Each plate holds one nest, the steel cup that a 0.25 kg part stands in, on top of a fixture block. It is changed for every new part, and must come back to the same place. Origin: nest axis, on the block's top.

- Nest: 32.07 mm seat, to be pressed in; above it a flange 38 across and 2 thick, whose top must lie 6 mm above the block.
- Block: 4 mm pins at x ±60, y 0, standing 5 mm up; M4 threads at x ±60, y ±42. Its sides are at x ±75, its end 53 mm from the axis.
- On the other side, a stop pad of 10 mm diameter has its centre 60 mm from the axis.
- An inductive feeler looks down at x -22, y 28 from 2 mm above, and must find metal.

We need twenty a year.

The feeler wants metal and the nest wants a press fit, so the plate is milled from 6061 aluminium, 150 x 106 x 6 mm. At 53 mm from the axis it ends flush with the block on one side and 2 mm short of the stop pad on the other.

The 32 mm bore grips the nest with 0.07 mm over 4 mm of height. A recess of 38.2 mm takes the upper 2 mm, so the nest's flange lies flush. A shallow relief, 60 x 10, crosses the seat.

One pin has a reamed 4 mm hole, which sets the place. The other has a slot 5 long and 4.02 wide that points at the first and sets only the angle, so small errors in pin distance do not jam the plate. Bore, hole and slot are cut in one set-up, which ties the nest to the pins.

The part in FreeCAD (millimetres):

```python
"""Nest plate."""

import math
import FreeCAD as App
import Part
from FreeCAD import Vector

Z, O = Vector(0, 0, 1), Vector(0, 0, 0)
CLEAR = {3: 3.4, 4: 4.5, 5: 5.5, 6: 6.6}
PIN_D = 4
PIN_SLOT_RUN, PIN_SLOT_PLAY = 1, 0.02  # by this much a pin's slot is longer and wider than the pin


def both(half):
    return (-half, half)


def grid(xs, ys, zs):
    """Every point that the given values of x, y and z make."""
    xs, ys, zs = (v if isinstance(v, (tuple, list)) else (v,) for v in (xs, ys, zs))
    return [Vector(x, y, z) for x in xs for y in ys for z in zs]


NEST_Y = 60
NEST_D = 38
NEST_SEAT = 32
FIXTURE_HALF = (75, 113)
NEST_PLATE_T = 6
NEST_PINS = grid(both(60), 0, 0)
NEST_PLATE_BOLT_D = 4
NEST_PLATE_BOLTS = grid(both(60), both(42), NEST_PLATE_T)


def rods(d, length, starts, way):
    """Round bosses, or holes, from each start along way."""
    return [Part.makeCylinder(d / 2, length, p, way) for p in starts]


def slot(limits, middle, size, angle=0):
    """Round-ended slot of size (length, width) about middle (u, v)."""
    r = size[1] / 2
    h = size[0] / 2 - r
    wire = Part.Wire([
        Part.LineSegment(Vector(-h, -r, 0), Vector(h, -r, 0)).toShape(),
        Part.Arc(Vector(h, -r, 0), Vector(h + r, 0, 0), Vector(h, r, 0)).toShape(),
        Part.LineSegment(Vector(h, r, 0), Vector(-h, r, 0)).toShape(),
        Part.Arc(Vector(-h, r, 0), Vector(-h - r, 0, 0), Vector(-h, -r, 0)).toShape(),
    ])
    solid = Part.Face(wire).extrude(Z * (limits[1] - limits[0]))
    solid.Placement = App.Placement(Vector(middle[0], middle[1], limits[0]), App.Rotation(Z, angle))
    return solid


def hole_and_slot(d, limits, first, second):
    """Seats for two upright pins: the reamed hole sets the place, and the slot, which points at it, only the angle."""
    angle = math.degrees(math.atan2(second.y - first.y, second.x - first.x))
    return rods(d, limits[1] - limits[0], grid(first.x, first.y, limits[0]), Z) + [
        slot(limits, (second.x, second.y), (d + PIN_SLOT_RUN, d + PIN_SLOT_PLAY), angle)
    ]


half_x, half_y = FIXTURE_HALF[0], FIXTURE_HALF[1] - NEST_Y
plate = Part.makeBox(2 * half_x, 2 * half_y, NEST_PLATE_T, Vector(-half_x, -half_y, 0))
plate = plate.makeFillet(2, [e for e in plate.Edges if e.BoundBox.ZLength > NEST_PLATE_T / 2])

cuts = rods(NEST_SEAT, NEST_PLATE_T, [O], Z)
cuts += rods(NEST_D + 0.2, 2, [Z * NEST_PLATE_T], -Z)
cuts.append(slot((NEST_PLATE_T - 2, NEST_PLATE_T), (0, 0), (60, 10)))  # relief across the seat
cuts += rods(CLEAR[NEST_PLATE_BOLT_D], NEST_PLATE_T, NEST_PLATE_BOLTS, -Z)
cuts += hole_and_slot(PIN_D, (0, NEST_PLATE_T), *NEST_PINS)

for c in cuts:
    plate = plate.cut(c)

result = plate.removeSplitter()
Part.show(result)
```
